- Driven wheel of a robotic lawn mower; 40,000 a year.
- Datum: wheel's middle plane on its axis, positive outward, mm.
- Gearbox shaft: 12 round up to −20, then a hexagon of 10 across flats from −20 to +3, with an M6 thread in its end.
- An M6 screw with an 18 × 1.6 washer holds the wheel and must not work loose.
- The gearbox's housing, 28 across, ends at −21.5.
- A soft TPE tread is moulded onto the wheel afterwards: 200 outside diameter, 35 wide.
- Torque 3.5 N m steady and 6 N m peak, both ways. Load 46 N rolling, 140 N if the mower lands on one wheel.
- Wet grass, soil, sun.

The tread wants a base that TPE bonds to, and the hub wants stiffness, so PP-GF30 suits both. The rim has a 90 mm radius and is 3.4 mm thick, with a small bead round its middle that keys the tread.

A 3.8 mm web in the middle plane and ten 2.6 mm ribs on each side stiffen the wheel: the inner ribs run from the rim to the hub, the outer ones from the rim to a ring, 28 mm across, that stands on the web 1.5 mm clear of the hub. Parting the mould in that plane lets both sides draw.

The hexagon socket is over 21 mm deep. It tapers from 10.45 to 10.05 mm across flats, so it slides on easily and ends almost without play. The taper also means that the torque is taken near the shaft's end, not over the whole depth: once the plastic there has given 0.05 mm a side, about 6 mm of the length bears. At 6 N m each face takes about 500 N on 3 × 6 mm, 28 MPa, and at 3.5 N m 16 MPa. PP-GF30 carries that, but the socket will bed in and gain about a degree of play. A chamfer leads it onto the shaft.

Plastic under a screw creeps, so the hub has a 9 mm bore for a moulded-in brass sleeve, 3.4 mm long, that takes the clamping force between washer and shaft end.

The model, in FreeCAD:

```python
"""Drive wheel. z points outward, from the wheel's middle plane."""

import math
import FreeCAD as App
import Part
from FreeCAD import Vector

DRAFT = 0.6  # usual draft of moulded faces, degrees
TRACK = 400
WHEEL_WIDTH = 35
HEX_AF = 10
HEX_X = (180, 203)
WHEEL_LIMITER = (6.6, 9, 3.4)
RIM_R = 90
RIM_T = 3.4
WEB_T = 3.8
SPOKES = 10


def lean(height, angle=DRAFT):
    """How far a drafted face moves over that height."""
    return abs(height) * math.tan(math.radians(angle))


def turned(profile):
    """A body of revolution about z from (radius, z) corners."""
    points = [Vector(r, 0, z) for r, z in profile]
    face = Part.Face(Part.makePolygon(points + points[:1]))
    return face.revolve(Vector(0, 0, 0), Vector(0, 0, 1), 360)


def peg(d, z0, z1, angle=DRAFT):
    """A round boss or core pin, d across at z0 and narrowing toward z1."""
    return Part.makeCone(d / 2, d / 2 - lean(z1 - z0, angle), abs(z1 - z0), Vector(0, 0, z0), Vector(0, 0, z1 - z0))


def rib(x0, x1, thick, z0, z1, turn=0, angle=DRAFT):
    """A rib with drafted sides from x0 to x1, rooted at z0, then turned about z."""
    root, tip = thick / 2, thick / 2 - lean(z1 - z0, angle)
    points = [Vector(x0, y, z) for y, z in ((-root, z0), (root, z0), (tip, z1), (-tip, z1))]
    body = Part.Face(Part.makePolygon(points + points[:1])).extrude(Vector(x1 - x0, 0, 0))
    return body.rotated(Vector(0, 0, 0), Vector(0, 0, 1), turn)


def hexagon(across_flats, z0, z1, angle):
    """A drafted hexagonal pin with a corner on +x, where three drafted bars cross."""
    bars = [rib(-2 * across_flats, 2 * across_flats, across_flats, z0, z1, turn, angle) for turn in (0, 60, 120)]
    return bars[0].common(bars[1]).common(bars[2])


def rim_profile(radius, half, inward=0.0):
    """One side of a rim's outer face: it falls from a middle bead, which keys the tread."""
    return [(radius - lean(half, 1) - inward, half), (radius - inward, 2.5), (radius + 0.8, 1.9), (radius + 0.82, 0)]


def both_faces(half):
    """A profile from its upper half, which runs from the axis side out to the middle plane."""
    return [*half, *[(r, -z) for r, z in half[::-1] if z]]


WHEEL_HUB_Z = (HEX_X[0] - TRACK / 2 + 0.5, HEX_X[1] - TRACK / 2)

half, inner = WHEEL_WIDTH / 2 - 1.5, RIM_R - RIM_T
wheel = turned(both_faces([(0, WEB_T / 2), (inner, WEB_T / 2), (inner + lean(half, 1), half), *rim_profile(RIM_R, half)]))

bodies = [peg(19, 0, WHEEL_HUB_Z[0]), peg(19, 0, WHEEL_HUB_Z[1] + WHEEL_LIMITER[2])]
for way, start in ((-1, 8), (1, 12)):
    bodies += [rib(start, inner + 1, 2.6, 0, way * (half - 3), a) for a in range(0, 360, 360 // SPOKES)]
bodies.append(turned([(11, 0), (14, 0), (13.8, half - 2), (11.2, half - 2)]))
wheel = wheel.multiFuse(bodies).removeSplitter()

wheel = wheel.cut(hexagon(HEX_AF + 0.45, WHEEL_HUB_Z[0], WHEEL_HUB_Z[1], 0.5))
wheel = wheel.cut(Part.makeCylinder(WHEEL_LIMITER[1] / 2, WHEEL_LIMITER[2], Vector(0, 0, WHEEL_HUB_Z[1])))
wheel = wheel.cut(peg(12.6, WHEEL_HUB_Z[0], WHEEL_HUB_Z[0] + 1, angle=45))

result = wheel.removeSplitter()
Part.show(result)
```
